House a drive that pulls a blind's chain. Datum, in mm: x from the middle, y down from the top end, z forward from the back.

- Gearbox: face at z 16.5; pilot 14 x 2.5 at (0, 20); four countersunk M3 from behind at x ±9, y 12 and 45.
- Chain wheel: 30 x 10 at (0, 20), from z 3.2, under a removable rear cover; chain leaves upward.
- Board: underside z 24.1; 2.2 tapping screws at (±14.4, 115.5), (-14.4, 139.5), (14.4, 149.5). Its socket (x -8.6, z 32.2) and switch (x 5, z 27.9) face the bottom.
- Wall hooks: 30.5 long, 33.1 apart, tips 27.9 apart, z 3.55 to 5.5; the +x one starts at 4.15.
- Pawl: nose 11.4 x 2.2 at y 76. Its release bar, 8 x 3, leaves the bottom at z 3.4.
- Front cap: 161 x 42, corners 7, from z 39.

Chain load: 220 N upward. Dry rooms; 50,000 yearly.

The interfaces lie at the front, back and bottom, so one ABS moulding, open to the front, can carry them all. The outside has 1° of draft toward the back, walls are 2 mm, and one slide makes the three openings in the bottom.

The wheel gets a bay in the back, 13.5 mm deep. A ring with a 14.1 mm bore surrounds the gearbox's pilot, with 0.05 mm of play all round. The countersunk screws have no play, so they take the 220 N first: 55 N each, or about 12 MPa in their countersinks. If the ABS there creeps by 0.05 mm, the ring backs them up, at no more than about 8 MPa over 2 mm of its depth.

The hooks need a T-rail. It is 32.6 mm wide above and 27.4 mm below, so they enter at the narrow part and catch behind the wide one. The +x flange is 0.6 mm thicker to match its hook, which keeps out a bracket that hangs upside down.

Walls guide the pawl and bar. Each board pillar is tied to a side wall by a rib. A tongue 1.5 mm high locates the cap.

The model, in build123d:

```python
"""Shell."""

import math
from build123d import *

SIDES = (-1, 1)
DRAFT, RIB_DRAFT = 1, 0.5
PLAY = 0.2
TAPPING_PILOT = 1.8
PILOT_DEEP = 7.5
BOSS = 4.6
LENGTH = 161
WIDTH = 42
CORNER = 7
SEAM = 39  # where shell and front panel meet
WALL = 2
TONGUE, TONGUE_HIGH = 0.95, 1.5  # the step that locates the panel
EDGE = 0.8
BACK_HALF, RECESS = 18.7, 1.6  # the back lies sunk between the side walls
HEEL = 6  # radius at the side walls' top rear corner
BAY, BAY_FLOOR, BAY_END = 13.5, 1.8, 50.9
MOUTH_HALF, MOUTH_CORNER = 17.2, 1.5  # the opening for the chain
WINDOW_HALF, WINDOW_Y = 7.2, (2.6, 6.5)
CATCH_HALF, CATCH_TIP, CATCH_HIGH, CATCH_LEAD = 3.2, 3.1, 1.2, 0.8  # the ledge that the rear cover hooks behind
REST_WIDE, REST_YS = 1, ((7.5, 10.5), (45.5, 48.5))  # ribs that the rear cover lies on
WHEEL_Y = 20
GEARBOX_Z = 16.5
RAIL_START, RAIL_STEP = 52.8, (98, 101)
RAIL_WIDE, RAIL_NARROW = 16.3, 13.7  # half widths
GROOVE_START = 54.5
RAIL_TOP, GROOVE_DEEP, GROOVE_TOP, CHANNEL_HALF = 3.4, 5.7, 7.4, 11.8
RAIL_KEY, RAIL_KEY_Y = 0.6, 55.2  # one flange is thicker, so that a bracket that hangs upside down doesn't take the drive
LEDGE_FOOT, LEDGE_NECK, LEDGE_TIP, LEDGE_Z, LEDGE_HIGH = 2.6, 2.85, 3.4, 31, 2.6
HOOK_Y, SIDE_LEDGE_HALF, TOP_LEDGE_FROM = 127.5, 3, 3.8  # a slot in each rear groove forms a side ledge and lets a blade free its hook
SOCKET_X, SOCKET_HOLE = -8.6, 10.5
SLIDER_X, SLIDER_SLOT = 5, (9, 2.4)
TAB_W = 8
TAB_T = 3
PAWL_Y, NOSE_W, NOSE_T = 76, 11.4, 2.2
NOSE_PLAY = 0.15
PAWL_L = 6.8
PRONG_X = (6, 8.4)
ROD_WINDOW, ROD_POST, POST_Y, ROD_GUIDE_Y = 3.4, 2, 99, (110, 118)
LATCH_ROOF = 12.6
LATCH_WALL = 1.5
LATCH_SCREWS = [(s * 11, 90) for s in SIDES]
PAWL_FRONT = PAWL_Y - NOSE_T / 2
PAWL_END = PAWL_FRONT + PAWL_L
LATCH_FRONT = PAWL_FRONT - NOSE_PLAY - LATCH_WALL
COVER_T = 1.2
COVER_GAP = 0.25
COVER_TAB_HIGH = 4.6
MOUNTS = [(s * 9, y) for y in (-8, 25) for s in SIDES]  # four M3 on 18 x 33
MOUNT_PAD = 7.6
MOUNT_CLEAR = 3.4
MOUNT_SINK = 6.3
PILOT_D = 14
BOARD_TOP = 25.7
BOARD_T = 1.6
BOARD_SCREWS = [(-14.4, 115.5), (14.4, 115.5), (-14.4, 139.5), (14.4, 149.5)]
SOCKET_AXIS = 6.5
SLIDER_BODY = (10.6, 4.5, 4.4)


def draw(sketch, height, draft=DRAFT, mode=Mode.ADD):
    """Extrudes a level sketch up or down; it narrows by its draft as it goes."""
    for face in sketch.faces():
        extrude(face if face.normal_at().Z * height > 0 else -face, abs(height), taper=draft, mode=mode)


def block(x, y, z, radius=0, draft=RIB_DRAFT, mode=Mode.ADD):
    """A rib, pad or pocket over the spans x, y and z, which narrows from z[0] toward z[1]."""
    with BuildSketch(Plane.XY.offset(z[0])) as outline:
        with Locations((sum(x) / 2, sum(y) / 2)):
            size = abs(x[1] - x[0]), abs(y[1] - y[0])
            RectangleRounded(*size, radius) if radius else Rectangle(*size)
    draw(outline.sketch, z[1] - z[0], draft, mode)


def posts(places, d, z, draft=RIB_DRAFT, mode=Mode.ADD):
    """Bosses, pins or holes of diameter d at z[0], which narrow toward z[1]."""
    with BuildSketch(Plane.XY.offset(z[0])) as outline:
        with Locations(*places):
            Circle(d / 2)
    draw(outline.sketch, z[1] - z[0], draft, mode)


def section(plane, points, span, mode=Mode.ADD):
    """Extrudes a polygon on Plane.YZ over a span of x, or one on Plane.XZ over a span of y."""
    way = Vector(1, 0, 0) if plane == Plane.YZ else Vector(0, 1, 0)
    with BuildSketch(Plane(way * span[0], x_dir=plane.x_dir, z_dir=plane.z_dir)) as outline:
        Polygon(*points, align=None)
    extrude(outline.sketch, span[1] - span[0], dir=way, mode=mode)


def across(half, middle=0):
    return middle - half, middle + half


def lean(height, draft=DRAFT):
    return height * math.tan(math.radians(draft))


def body_outline(inset, z):
    with BuildSketch(Plane.XY.offset(z)) as outline:
        with Locations((0, LENGTH / 2)):
            RectangleRounded(WIDTH - 2 * inset, LENGTH - 2 * inset, CORNER - inset)
    return outline.sketch


def rail_outline():
    """The T-rail at its root: wide above, where the bracket's hooks hold it, and narrow below, where they enter."""
    flare = lean(GROOVE_DEEP - RECESS)
    half = [(RAIL_WIDE + flare, RAIL_START - flare), (RAIL_WIDE + flare, RAIL_STEP[0]), (RAIL_NARROW + flare, RAIL_STEP[1]), (RAIL_NARROW + flare, LENGTH)]
    with BuildSketch(Plane.XY.offset(GROOVE_DEEP)) as outline:
        Polygon(*half, *[(-x, y) for x, y in reversed(half)], align=None)
    return outline.sketch


def rail_windows():
    """The openings through which the mould's core forms the rail's flanges."""
    flare = lean(BAY + BAY_FLOOR - RAIL_TOP, RIB_DRAFT)
    inner, outer = RAIL_NARROW - flare, RAIL_WIDE + flare + 0.1
    with BuildPart(mode=Mode.PRIVATE) as windows:
        with BuildSketch(Plane.XY.offset(BAY + BAY_FLOOR)) as outline:
            Polygon((inner, RAIL_START - PLAY), (outer, RAIL_START - PLAY), (outer, RAIL_STEP[0] + PLAY), (inner, RAIL_STEP[1] + 3 * PLAY), align=None)
            mirror(about=Plane.YZ)
        draw(outline.sketch, RAIL_TOP - BAY - BAY_FLOOR, RIB_DRAFT)
        block((0, WIDTH), (RAIL_KEY_Y, LENGTH), (RAIL_TOP, RAIL_TOP + RAIL_KEY), draft=0, mode=Mode.SUBTRACT)
    return windows.part


def end_openings():
    with BuildSketch(Plane.XZ.offset(-LENGTH)) as outline:
        with Locations((SOCKET_X, BOARD_TOP + SOCKET_AXIS)):
            Circle(SOCKET_HOLE / 2)
        with Locations((SLIDER_X, BOARD_TOP + SLIDER_BODY[2] / 2)):
            RectangleRounded(*SLIDER_SLOT, 0.5)
        with Locations((0, RAIL_TOP)):
            Rectangle(TAB_W + 2 * PLAY, TAB_T + PLAY, align=(Align.CENTER, Align.MIN))
    return outline.sketch


bay_top = BAY + BAY_FLOOR
back_inset = WIDTH / 2 - BACK_HALF
with BuildPart() as shell:
    draw(body_outline(0, SEAM), -SEAM)
    fillet(shell.faces().sort_by(Axis.Z)[0].edges(), EDGE)
    extrude(body_outline(WALL - TONGUE, SEAM), TONGUE_HIGH)

    # the room inside: over the bay, over the grooves, and the channel behind the rail
    extrude(body_outline(WALL, SEAM), TONGUE_HIGH, mode=Mode.SUBTRACT)
    with BuildPart(mode=Mode.SUBTRACT):
        draw(body_outline(WALL, SEAM), RAIL_TOP - SEAM)
        block(across(WIDTH), (-WALL, RAIL_START), (0, bay_top), draft=0, mode=Mode.SUBTRACT)
        block(across(WIDTH), (0, GROOVE_START), (0, GROOVE_TOP), draft=0, mode=Mode.SUBTRACT)
        for s in SIDES:
            block((s * (CHANNEL_HALF - lean(GROOVE_TOP)), s * WIDTH), (0, LENGTH), (0, GROOVE_TOP), draft=DRAFT, mode=Mode.SUBTRACT)
        section(Plane.YZ, [(RAIL_START, GROOVE_TOP), (RAIL_START + lean(BAY), GROOVE_TOP), (RAIL_START, bay_top)], across(WIDTH), Mode.SUBTRACT)
        section(Plane.YZ, [(GROOVE_START, 0), (GROOVE_START + lean(GROOVE_TOP), 0), (GROOVE_START, GROOVE_TOP)], across(WIDTH), Mode.SUBTRACT)
    add(rail_windows(), mode=Mode.SUBTRACT)

    # the sunk back, the wheel bay and the two grooves
    with BuildPart(mode=Mode.SUBTRACT):
        draw(body_outline(back_inset, 0), BAY, RIB_DRAFT)
        with BuildSketch(Plane.XZ) as mouth:
            Trapezoid(2 * MOUTH_HALF, BAY, 90 - RIB_DRAFT, align=(Align.CENTER, Align.MIN))
            fillet(mouth.vertices().group_by(Axis.Y)[-1], MOUTH_CORNER)
        extrude(amount=-CORNER)
        draw(rail_outline(), RECESS - GROOVE_DEEP, mode=Mode.SUBTRACT)
        bulkhead = [(BAY_END - lean(BAY), BAY), (BAY_END, RECESS + COVER_T), (RAIL_START - 0.1, RECESS + COVER_T), (RAIL_START - 0.1, RECESS), (GROOVE_START, RECESS)]
        section(Plane.YZ, [*bulkhead, (GROOVE_START + lean(GROOVE_DEEP), GROOVE_DEEP), (LENGTH, GROOVE_DEEP), (LENGTH, BAY)], across(WIDTH), Mode.SUBTRACT)
    for s in SIDES:
        block((s * RAIL_NARROW, s * RAIL_WIDE), (BAY_END - 1, RAIL_START), (RECESS, COVER_TAB_HIGH + 2 * COVER_GAP), mode=Mode.SUBTRACT)
        for y in REST_YS:
            block((s * (BACK_HALF - REST_WIDE), s * (BACK_HALF + PLAY)), y, (BAY, RECESS + COVER_T))
    with BuildSketch(Plane.YZ):
        with Locations((back_inset + HEEL, HEEL)):
            Rectangle(2 * HEEL, 2 * HEEL, align=Align.MAX)
            Circle(HEEL, mode=Mode.SUBTRACT)
        with Locations((back_inset, HEEL)):
            Polygon((0, 0), (-back_inset, BAY - HEEL), (-back_inset, 0), align=None)
    extrude(amount=WIDTH, both=True, mode=Mode.SUBTRACT)

    # seat of the gearbox: the ring round its pilot backs up the screws against the chain's pull
    mounts = [(x, WHEEL_Y + y) for x, y in MOUNTS]
    posts(mounts, MOUNT_PAD, (bay_top, GEARBOX_Z))
    posts([(0, WHEEL_Y)], PILOT_D + 2 * WALL + 1, (bay_top, GEARBOX_Z))
    posts([(0, WHEEL_Y)], PILOT_D + PLAY / 2, (GEARBOX_Z, BAY), 0, Mode.SUBTRACT)
    posts([(0, WHEEL_Y)], PILOT_D + 1, (GEARBOX_Z, GEARBOX_Z - 0.5), 45, Mode.SUBTRACT)
    posts(mounts, MOUNT_CLEAR, (BAY, GEARBOX_Z), 0, Mode.SUBTRACT)
    with Locations(*[(x, y, BAY) for x, y in mounts]):
        Cone(MOUNT_SINK / 2, MOUNT_CLEAR / 2, (MOUNT_SINK - MOUNT_CLEAR) / 2, align=(Align.CENTER, Align.CENTER, Align.MIN), mode=Mode.SUBTRACT)

    # the window in the bay's floor, the cover's catch in it, and the ledges for the panel's hooks
    block(across(WINDOW_HALF), WINDOW_Y, (BAY, bay_top), draft=0, mode=Mode.SUBTRACT)
    section(Plane.YZ, [(WALL, BAY), (CATCH_TIP, BAY), (CATCH_TIP, BAY + CATCH_HIGH), (WALL, BAY + CATCH_HIGH)], across(CATCH_HALF))
    section(Plane.YZ, [(CATCH_TIP - CATCH_LEAD, BAY), (CATCH_TIP, BAY), (CATCH_TIP, BAY + CATCH_LEAD)], across(CATCH_HALF), Mode.SUBTRACT)  # lead-in
    block(across(CATCH_HALF + PLAY), (WALL, CORNER / 2), (SEAM, BAY + CATCH_HIGH), mode=Mode.SUBTRACT)  # room for the barb
    ledge = [(LEDGE_NECK, LEDGE_Z), (LEDGE_TIP, LEDGE_Z), (LEDGE_TIP, LEDGE_Z + 0.5), (WALL - PLAY, LEDGE_Z + LEDGE_HIGH + 0.5)]
    for s in SIDES:
        section(Plane.YZ, [(WALL - PLAY, bay_top), (LEDGE_FOOT, bay_top), *ledge], (s * TOP_LEDGE_FROM, s * WINDOW_HALF))
        section(Plane.XZ, [(s * (WIDTH / 2 - d), z) for d, z in [(WALL - PLAY, GROOVE_TOP), (LEDGE_FOOT, GROOVE_TOP), *ledge]], across(SIDE_LEDGE_HALF, HOOK_Y))
        block((s * (WIDTH / 2 - LEDGE_FOOT), s * RAIL_WIDE), across(SIDE_LEDGE_HALF, HOOK_Y), (GROOVE_DEEP, GROOVE_TOP), draft=0, mode=Mode.SUBTRACT)

    # guides of the pawl and the release rod, and the post that stops the rod and bears its spring
    for y, way in ((PAWL_FRONT - NOSE_PLAY, -1), (PAWL_END + NOSE_PLAY, 1)):
        block(across(NOSE_W / 2), (y, y + way * LATCH_WALL), (RAIL_TOP, LATCH_ROOF))
    for s, (_, screw_y) in zip(SIDES, LATCH_SCREWS):
        for half, y in ((PRONG_X[1], (LATCH_FRONT, screw_y)), (TAB_W / 2, ROD_GUIDE_Y)):
            block((s * (half + PLAY), s * (half + PLAY + LATCH_WALL)), y, (RAIL_TOP, LATCH_ROOF))
    block(across(ROD_WINDOW / 2 - PLAY), (POST_Y, POST_Y + ROD_POST), (RAIL_TOP, RAIL_TOP + TAB_T), draft=0)
    posts(LATCH_SCREWS, BOSS, (RAIL_TOP, LATCH_ROOF))
    posts(LATCH_SCREWS, TAPPING_PILOT, (LATCH_ROOF, LATCH_ROOF - PILOT_DEEP), mode=Mode.SUBTRACT)
    block(across(NOSE_W / 2 + PLAY), across(NOSE_T / 2 + NOSE_PLAY, PAWL_Y), (RECESS, RAIL_TOP), draft=0, mode=Mode.SUBTRACT)

    # pillars of the main board, each tied to its wall
    under_board = BOARD_TOP - BOARD_T
    posts(BOARD_SCREWS, BOSS + PLAY, (GROOVE_TOP, under_board))
    for x, y in BOARD_SCREWS:
        block((x, math.copysign(WIDTH / 2 - WALL + PLAY, x)), across(0.7, y), (GROOVE_TOP, under_board - 4))
    posts(BOARD_SCREWS, TAPPING_PILOT, (under_board, under_board - PILOT_DEEP), mode=Mode.SUBTRACT)

    # socket, slide switch and release in the bottom end
    extrude(end_openings(), WALL + 1, dir=(0, -1, 0), mode=Mode.SUBTRACT)

result = shell.part
```
